- Carries a folding magnifier lamp on a table; folded, it frames the lamp's round head.
- Datum: centre of the folded head, on the base's underside; y to the rear, z up.
- Two legs turn on an axis at y 94, z 15.5, from upright to flat on the rear side. Their inner faces are at x ±19; rubbing rings (15.6 outside, 12 bore) face outward at x ±26.7. Upright, their square ends reach 9 mm below the axis. Lying back, they must stop on an edge at y 103, z 6.5.
- Pivots: 4 mm shoulder screws from outside, on 10 mm disc springs seated at x ±30; 174 N, at most 204.
- Head: 160 mm across, its rim resting at z 5.5. Its neck, 52 mm wide, enters from the rear. The middle stays open.
- Load: 0.95 N m at the axis; 370 g in all, centred at y 45, 220 mm up, steady on a 5 degree slope.
- Bought rubber feet, 6 x 1.5 mm.
- 100,000 a year, indoors.

The head needs a ring to lie in and the work needs an open middle, so the base is a horseshoe. It is injection moulded in ABS, hollow from below, with walls mostly near 2 mm and nine radial ribs.

The bore is 157 mm, with a ledge at z 5.5 and a nest of 161.6 mm round the head. The outside, 95.5 mm in radius, is centred 6 mm further back, which makes the arms wider toward the pivots.

Front feet at y -30 and rear ones at y 99 give atan(75/220) = 19 degrees forward and atan(54/220) = 14 backward.

Each lug is 6.8 mm thick with a 3.3 mm floor under the springs. Inside it, two flat lands meet the leg's ring, while the faces around them keep their draft. A bridge 6.5 mm high joins the lugs; it stops the legs upright, and its rear edge stops them lying back. One side core per lug forms hole and recess.

The part in CadQuery (millimetres):

```python
"""Base."""

import math
import cadquery as cq

WALL, RIB, PLAY = 2, 1.2, 0.2
DRAFT, RIB_DRAFT = 1, 0.6
PIVOT_HOLE = 4.2
PIVOT_RECESS = 10.4
LEAN_RING = (15.6, 12)
BASE_R, BASE_BORE, BASE_OFFSET, BASE_TIP_ANGLE, TIP_DRAFT = 95.5, 78.5, 6, 27.5, 4
SHOULDER_H, LEDGE_H, NEST_R, RIDGE_R = 5, 5.5, 80.8, 84
RIDGE_H, RIDGE_SLOPE, BRIDGE_H, BRIDGE_STEP = 11.5, 1.5, 6.5, 0.7
PIVOT_Y, PIVOT_Z, LUG_R, LUG_T, LUG_FLOOR = 94, 15.5, 8.5, 6.8, 3.3
BASE_RIB_PITCH, BASE_RIBS, LAND_Y, LAND_UP = 20, 5, 5.5, 3.2
FOOT_D = 6
FOOT_SEAT = 0.5
FEET = [(side * x, y) for side in (1, -1) for x, y in ((81, -30), (70, 59), (18, 99))]
LEG_R = 8.5
LEG_T = 7.5
LEG_X = 19
TOE = PIVOT_Z - BRIDGE_H
LUG_X = LEG_X + LEG_T + PLAY


def lean(height, angle=DRAFT):
    return height * math.tan(math.radians(angle))


def turn(section, radius, *corners):
    """Revolves a section (r, z) about its upright axis, with the corners nearest to these points rounded."""
    face = cq.Face.makeFromWires(section.val())
    sharp = [min(face.Vertices(), key=lambda v: math.hypot(v.X - u, v.Z - w)) for u, w in corners]
    return cq.Workplane(section.plane).add(face.fillet2D(radius, sharp)).revolve(360, (0, 0, 0), (0, 1, 0))


def block(x0, x1, y0, y1, z0, z1, draft=0):
    """A box that has these sizes at z0 and narrows toward z1."""
    dx, dy, h = abs(x1 - x0), abs(y1 - y0), abs(z1 - z0)
    s = lean(h, draft)
    start = cq.Plane(((x0 + x1) / 2, (y0 + y1) / 2, z0), (1, 0, 0), (0, z0 - z1, 0))
    return cq.Workplane(start).wedge(dx, h, dy, s, s, dx - s, dy - s, centered=(True, False, True))


def post(d, z0, z1):
    """A round hole at each foot: d at z0, narrowing toward z1."""
    h = abs(z1 - z0)
    cone = cq.Solid.makeCone(d / 2, d / 2 - lean(h), h, cq.Vector(0, 0, z0), cq.Vector(0, 0, z1 - z0))
    return cq.Workplane("XY").pushPoints(FEET).eachpoint(lambda loc: cone.moved(loc))


def cross_pin(d, x0, x1, y, z):
    """A hole or pad along x."""
    return cq.Workplane("YZ", origin=(x0, y, z)).circle(d / 2).extrude(x1 - x0)


def nest(inset, top=14.5):
    """The room for the folded head inside the horseshoe."""
    inner = (BASE_BORE + inset + 0.1, LEDGE_H - inset)
    outer = (NEST_R + inset, LEDGE_H - inset + 0.8)
    section = (
        cq.Workplane("XZ")
        .polyline([(0, 0), (BASE_BORE + inset, 0), inner, outer, (NEST_R + inset + 0.2, top), (0, top)])
        .close()
    )
    return turn(section, 0.8, inner, outer)


def horseshoe(inset, height, slope):
    """The arms, or the room in them: a cove about a centre set back from the nest, under a top that falls toward the tips."""
    top, r = 14.5, BASE_R - inset
    ridge = (RIDGE_R - inset, top - inset / 4)
    outer = (
        cq.Workplane("XZ", origin=(0, BASE_OFFSET, 0))
        .polyline([ridge, (0, top - inset / 4), (0, 0), (r, 0), (r - 0.2, SHOULDER_H - inset)])
        .sagittaArc(ridge, 2.2)
        .close()
    )
    above = (
        cq.Workplane("XY", origin=(0, 0, height))
        .rect(400, 400)
        .extrude(50)
        .rotate((0, 0, height), (1, 0, height), slope)
    )
    reach, back = 1.3 * BASE_R, 1 + 1.2 * inset
    tip = back - lean(reach, BASE_TIP_ANGLE)
    mouth = (
        cq.Workplane("XY", origin=(0, 0, top))
        .polyline([(0, back), (reach, tip), (0, -2 * reach), (-reach, tip)])
        .close()
        .val()
    )
    fall = lean(top, TIP_DRAFT) / math.cos(math.radians(BASE_TIP_ANGLE))
    return (
        turn(outer, 1.5 - inset / 2, (r, SHOULDER_H))
        .union(block(-LUG_X - LUG_T + inset, LUG_X + LUG_T - inset, 60, PIVOT_Y + TOE - inset, 0, BRIDGE_H - inset, DRAFT))
        .cut(nest(inset, top))
        .cut(above)
        .cut(cq.Workplane(obj=cq.Solid.extrudeLinear(mouth, [], cq.Vector(0, -fall, -top))))
    )


room = horseshoe(WALL, RIDGE_H - 3, RIDGE_SLOPE + 0.7)
room = room.cut(block(-LUG_X - WALL, LUG_X + WALL, 60, 110, BRIDGE_H - WALL, 20, -RIB_DRAFT))
rib = block(-(RIB + 0.2) / 2, (RIB + 0.2) / 2, BASE_R - 28, BASE_R + 12, 12, 0, RIB_DRAFT)
for k in range(-BASE_RIBS, BASE_RIBS + 1):
    if abs(k) != 1:
        room = room.cut(rib.rotate((0, 0, 0), (0, 0, 1), k * BASE_RIB_PITCH))
room = room.cut(block(-LUG_X - WALL, LUG_X + WALL, PIVOT_Y - LEG_R, PIVOT_Y - LEG_R + WALL, BRIDGE_H, 0, RIB_DRAFT))  # rib under the legs' toes
room = room.cut(post(FOOT_D + 1, 12, FOOT_SEAT))

# the ledge steps back between the lugs
step = nest(BRIDGE_STEP).intersect(block(-LUG_X + 0.1, LUG_X - 0.1, 60, 110, BRIDGE_H, 0, RIB_DRAFT))

web = RIDGE_H + 0.7
lugs = (
    cq.Workplane("YZ", origin=(LUG_X, 0, 0))
    .moveTo(NEST_R - 2, 0)
    .lineTo(PIVOT_Y + TOE - 0.3, 0)
    .lineTo(PIVOT_Y + LUG_R, PIVOT_Z)
    .threePointArc((PIVOT_Y, PIVOT_Z + LUG_R), (PIVOT_Y - LUG_R, PIVOT_Z))
    .lineTo(PIVOT_Y - LUG_R - 0.1, web)
    .lineTo(NEST_R - 1.8, web)
    .close()
    .extrude(LUG_T)
    .intersect(block(LUG_X - 1, LUG_X + LUG_T - 0.1, 60, 110, 0, 30, RIB_DRAFT))
)
lugs = (
    lugs.faces(">X")
    .edges()
    .filter(lambda e: e.Center().z > 1 and e.Center().y > PIVOT_Y - 1)
    .fillet(1.2)
)
lugs = lugs.mirror("YZ", union=True)

base = horseshoe(0, RIDGE_H, RIDGE_SLOPE)
tips = (
    base.faces()
    .sort(lambda f: f.Center().y)[:2]
    .edges()
    .filter(lambda e: e.Center().z > 1 and abs(e.Center().x) > BASE_BORE - 5.5)
)
base = base.newObject(tips.vals() + base.faces(">Z").edges().vals()).fillet(1.1)
base = (
    base.union(lugs)
    .cut(block(-LUG_X - PLAY, LUG_X + PLAY, 60, 110, BRIDGE_H, 30, -RIB_DRAFT))
    .cut(room)
    .cut(step)
)
for side in (1, -1):
    base = base.cut(block(side * (LUG_X + WALL), side * (LUG_X + LUG_T - WALL - 0.3), NEST_R + 1, PIVOT_Y + TOE - 2.5, 0, 10, DRAFT))
    base = base.union(cross_pin(PIVOT_RECESS + 2 * WALL, side * (LUG_X + 1), side * (LUG_X + LUG_T - 1), PIVOT_Y, PIVOT_Z))  # a full wall under the springs' recess
    for way in (1, -1):  # the leg's ring rubs on two flat lands
        base = base.union(block(side * LUG_X, side * (LUG_X + 1), PIVOT_Y + way * LAND_Y, PIVOT_Y + way * LEAN_RING[0] / 2, BRIDGE_H - 0.5, PIVOT_Z + LAND_UP))
    base = base.cut(cross_pin(PIVOT_HOLE, side * LUG_X, side * (LUG_X + LUG_T), PIVOT_Y, PIVOT_Z))
    base = base.cut(cross_pin(PIVOT_RECESS, side * (LUG_X + LUG_FLOOR), side * (LUG_X + LUG_T), PIVOT_Y, PIVOT_Z))
base = base.cut(post(FOOT_D + PLAY, 0, FOOT_SEAT)).cut(post(3, FOOT_SEAT, 3.6))

result = base
```
